This part carries a belt-drive motor under a sewing table and lets it swing to tension the belt. Datum: table face z = 0; x runs along the motor shaft, which lies at y = 0, z = 115.

- Table bolts: M8 in rubber cushions with 13 mm necks, at (x, y) = (−67, −15.5), (68, −49.5) and (68, 18.5). The table's holes may be 5 mm out along x.
- Hinge: a 9.95 mm pin along x at y = 61, z = 31, through a motor lug that fills x = 0 to 49.
- Tension bolt: its 10 mm bent end lies along x at y = −73.5, z = 11.5, from x = 4 to 30, and must swivel.
- Clear the motor's round casing, radius 92.
- Belt pull puts about 780 N on the hinge support nearer the pulley (low x), 610 N the opposite way on the other, and 135 N on the tension bolt.
- Indoors, lint and oil; 30,000 a year.

The loads are modest, but three feet, a hinge and a swivel must keep their places on one piece. I sand-cast it in iron as an open frame 10 mm thick, with draft and rounded edges, and mill and drill only where it mates.

The feet are open forks with 13.5 mm slots along the shaft, long enough to take up the error in the table's holes. Two ears take the hinge pin. Their milled faces stand 49.5 mm apart, which leaves 0.25 mm at each end of the 49 mm lug. Each ear is 10 mm thick and thicker at its root. Beside the hole at least 100 mm² is left, so 780 N means about 8 MPa. One reamed 10 mm bore runs through both ears, which keeps them in line.

The tension bolt's end turns in a 10.2 mm hole through a lug 30 mm long. A large window saves iron, and low ribs stiffen the frame round it.

The model, in CadQuery:

```python
"""Base."""

import math

import cadquery as cq

FOOT_T, FOOT_Y, FORK_SLOT, FORK_W = 10, -15.5, 13.5, 36  # slots for M8 table bolts in rubber cushions
FORK_FRONT, FORK_REAR, FORK_L, FORK_SPREAD = -81, 83, 29, 34
EYE_Y, EYE_H, EYE_R, EYE_X, EYE_D = -73.5, 11.5, 9, (-2, 28), 10.2
HINGE_Y, HINGE_H, HINGE_R, HINGE_L, HINGE_EAR, HINGE_PLAY = 61, 31, 10, 49, 10, 0.25
PIN_D = 10


def outline(corners):
    """A face through corners (x, y), or (x, y, radius) where they are round."""
    face = cq.Face.makeFromWires(cq.Wire.makePolygon([cq.Vector(c[0], c[1], 0) for c in corners], close=True))
    for x, y, *radius in corners:
        if radius:
            corner = min(face.Vertices(), key=lambda v: math.hypot(v.X - x, v.Y - y))
            face = face.fillet2D(radius[0], [corner])
    return face


def rounded(x, y, w, h, r):
    """A rectangle with round corners, centred on (x, y)."""
    return outline([(x - w / 2, y - h / 2, r), (x + w / 2, y - h / 2, r),
                    (x + w / 2, y + h / 2, r), (x - w / 2, y + h / 2, r)])


def drafted(face, height, taper):
    """A face raised by height, with sides that lean inwards by taper degrees."""
    foot = face.outerWire()
    top = foot.offset2D(-height * math.tan(math.radians(taper)), "intersection")[0]
    return cq.Workplane(obj=cq.Solid.makeLoft([foot, top.translate(cq.Vector(0, 0, height))]))


def rib_outline(inset, z):
    """The outer wire of the ribs at height z, drawn in by inset: a frame with two ribs to the front and two to the side."""
    left, right, low, high = -19 + inset, 51 - inset, -56 + inset, 25 - inset
    r = 10 - inset
    wire = cq.Workplane("XY", origin=(0, 0, z)).moveTo(left, 15)
    for y in (FOOT_Y + 16, FOOT_Y - 16):
        wire = (wire.lineTo(left, y + 3 - inset)
                .lineTo(-33.5, y + 3 - inset)
                .tangentArcPoint((-36 + inset, y + 0.5), relative=False)
                .lineTo(-36 + inset, y - 0.5)
                .tangentArcPoint((-33.5, y - 3 + inset), relative=False)
                .lineTo(left, y - 3 + inset))
    wire = wire.lineTo(left, -46).tangentArcPoint((-9, low), relative=False)
    # the second side rib ends on the round corner of the frame
    for x, y in ((10, low), (43.5, -46 - math.sqrt(r**2 - (5.5 - inset) ** 2))):
        wire = (wire.lineTo(x - 3 + inset, low)
                .lineTo(x - 3 + inset, -61.5)
                .tangentArcPoint((x - 0.5, -64 + inset), relative=False)
                .lineTo(x + 0.5, -64 + inset)
                .tangentArcPoint((x + 3 - inset, -61.5), relative=False)
                .lineTo(x + 3 - inset, y))
    return (wire.threePointArc((41 + r * math.cos(math.radians(30)), -46 - r / 2), (right, -46))
            .lineTo(right, 15)
            .tangentArcPoint((41, high), relative=False)
            .lineTo(-9, high)
            .tangentArcPoint((left, 15), relative=False)
            .close().val())


HINGE_FACES = (-HINGE_PLAY - HINGE_EAR, -HINGE_PLAY, HINGE_L + HINGE_PLAY, HINGE_L + HINGE_PLAY + HINGE_EAR)
EAR_FLOOR = FOOT_T + 5


def upright(corners, x0, x1):
    """A lug with the section corners (y, z), with draft on its ends."""
    section = outline(corners).moved(cq.Location(cq.Plane.named("YZ", (x0, 0, 0))))
    draft = (cq.Workplane("XZ")
             .polyline([(x0, 0), (x1, 0), (x1 - 1.5, 50), (x0 + 1.5, 50)]).close()
             .extrude(100, both=True))
    return (cq.Workplane(obj=cq.Solid.extrudeLinear(section, cq.Vector(x1 - x0, 0, 0)))
            .intersect(draft)
            .edges().filter(lambda e: e.Center().z > 0.1 and e.BoundingBox().xlen < 2)
            .fillet(1.2))


def base_casting():
    near, far, rear_near, rear_far = (FOOT_Y + side * w for w in (FORK_W / 2, FORK_SPREAD + FORK_W / 2) for side in (-1, 1))
    slots = (cq.Workplane("XY")
             .pushPoints([(FORK_FRONT, FOOT_Y), (FORK_REAR, FOOT_Y - FORK_SPREAD), (FORK_REAR, FOOT_Y + FORK_SPREAD)])
             .slot2D(2 * FORK_L, FORK_SLOT))
    plan = outline([(FORK_FRONT, near), (FORK_FRONT + 30, near), (-12, -61), (0, rear_near), (FORK_REAR, rear_near), (FORK_REAR, rear_far),
                    (64, rear_far), (64, 44), (-18, 44), (-22, 32), (FORK_FRONT + 28, far), (FORK_FRONT, far)])
    plan = plan.cut(*[cq.Face.makeFromWires(w) for w in slots.vals()],
                    rounded(FORK_REAR, FOOT_Y, 2 * FORK_L - 6, 2 * FORK_SPREAD - FORK_W, 6)).Faces()[0]
    plan = plan.fillet2D(3, [v for v in plan.Vertices()
                             if round(v.X, 3) in (FORK_FRONT, FORK_REAR) or v.Y > rear_far - 1 or v.X < -11 and abs(v.Y - FOOT_Y) > 10])
    base = (drafted(plan, FOOT_T, 3)
            .cut(drafted(rounded(17, FOOT_Y, 52, 60, 3), FOOT_T, -3))
            .faces(">Z").edges().fillet(1.5))

    ribs = cq.Solid.makeLoft([rib_outline(0, 0), rib_outline(6 * math.tan(math.radians(6)), 6)])
    ribs = (cq.Workplane(obj=ribs)
            .cut(drafted(rounded(16, FOOT_Y, 58, 69, 4), 6, -6))
            .faces(">Z").edges().fillet(1.2)
            .translate((0, 0, FOOT_T - 2)))
    # round the foot of the ribs
    base = (base.union(ribs)
            .edges().filter(lambda e: abs(e.Center().z - FOOT_T) < 0.01 and e.distance(ribs.val()) < 0.01)
            .fillet(1.5))

    gussets = (cq.Workplane("XZ", origin=(0, FOOT_Y, 0))
               .polyline([(-39, FOOT_T + 0.2), (-22, FOOT_T + 4.2), (-39, FOOT_T + 4.2)]).close()
               .extrude(22, both=True))
    base = base.cut(gussets)  # the gussets slope

    ledge = (cq.Workplane("XY", origin=(-19.5, FOOT_Y, FOOT_T - 1))
             .placeSketch(cq.Sketch().rect(8, 64).vertices().fillet(3))
             .extrude(3, taper=6)
             .faces(">Z").edges().fillet(1))
    base = base.union(ledge)

    base = base.union(upright([(EYE_Y - EYE_R - 0.5, 0), (EYE_Y + 20, 0), (EYE_Y + 19.5, 9), (EYE_Y + 5, EYE_H + EYE_R, 8),
                               (EYE_Y - EYE_R + 0.3, EYE_H + EYE_R, 8)], *EYE_X))
    for x in HINGE_FACES[::2]:
        base = base.union(upright([(26, 0), (HINGE_Y + HINGE_R + 1, 0), (HINGE_Y + HINGE_R, HINGE_H + HINGE_R, 9.5),
                                   (HINGE_Y - 6, HINGE_H + HINGE_R, 8), (HINGE_Y - 16, 18, 10), (26.5, 9)],
                                  x - 2.7, x + HINGE_EAR + 2.7))
    return base


base = base_casting()
for x, side in zip(HINGE_FACES, (-5, 0) * 2):  # the ears' milled faces
    base = base.cut(cq.Workplane("XY", origin=(x + side, HINGE_Y, EAR_FLOOR)).box(5, 70, 40, centered=(False, True, False)))

# the eye's bore and the reamed hole for the hinge pin
for y, z, d in ((EYE_Y, EYE_H, EYE_D), (HINGE_Y, HINGE_H, PIN_D)):
    base = base.cut(cq.Workplane("YZ", origin=(-100, y, z)).circle(d / 2).extrude(200))

result = base
```
